A welded steel bracket holds the drive motor of a knitting machine: a level shelf on top of an upright back plate. Two of these parts brace the corner under the shelf.

Datum: the inner corner; x out along the shelf's underside, z up.

- The shelf reaches well beyond x 300. The back plate is 12 mm thick and goes down to z −260.
- The two braces stand 158 mm to each side of the motor's middle.
- The motor, 68 kg, hangs from the shelf at x 189 and can slide 12 mm each way. Its flange is 300 mm across.
- Its terminal box lies in line with one brace. It takes up z −70 to −190, and comes as near as x 122.
- The belt pulls the motor towards the back plate with up to 2.3 kN, at z 51.
- A bead of weld joins shelf and back plate along the corner.
- Make 240 a year.

A brace in the plane of the load is stiffest as a flat plate on edge. It is cut by laser from 12 mm mild steel, the same plate as the back, and welded to both neighbours.

It runs 130 mm out under the shelf and 240 mm down the back plate. The belt's pull acts 176 mm above the middle of the welded height: 2.3 kN × 0.176 m = 405 N m, half of it for each gusset. At the back plate its section is 12 by 230 mm, with a modulus of 105,800 mm³, so that moment causes about 2 MPa. What counts here is that the shelf doesn't tilt and let the belt wander.

The outer edge slopes. A full rectangle, 130 mm wide, would run into the terminal box at x 122; the slope passes it with about 18 mm to spare.

The inner corner is cut off by 10 mm, to clear the bead between shelf and back plate. Both tips are left 15 mm wide, since a sharp point would melt away in welding.

CAD program (CadQuery, mm):

```python
"""Motor gusset."""

import cadquery as cq

BRACKET_T = 12

result = (
    cq.Workplane("XZ")
    .polyline([(10, 0), (0, -10), (0, -240), (15, -240), (130, -15), (130, 0)])
    .close()
    .extrude(BRACKET_T / 2, both=True)
)
```
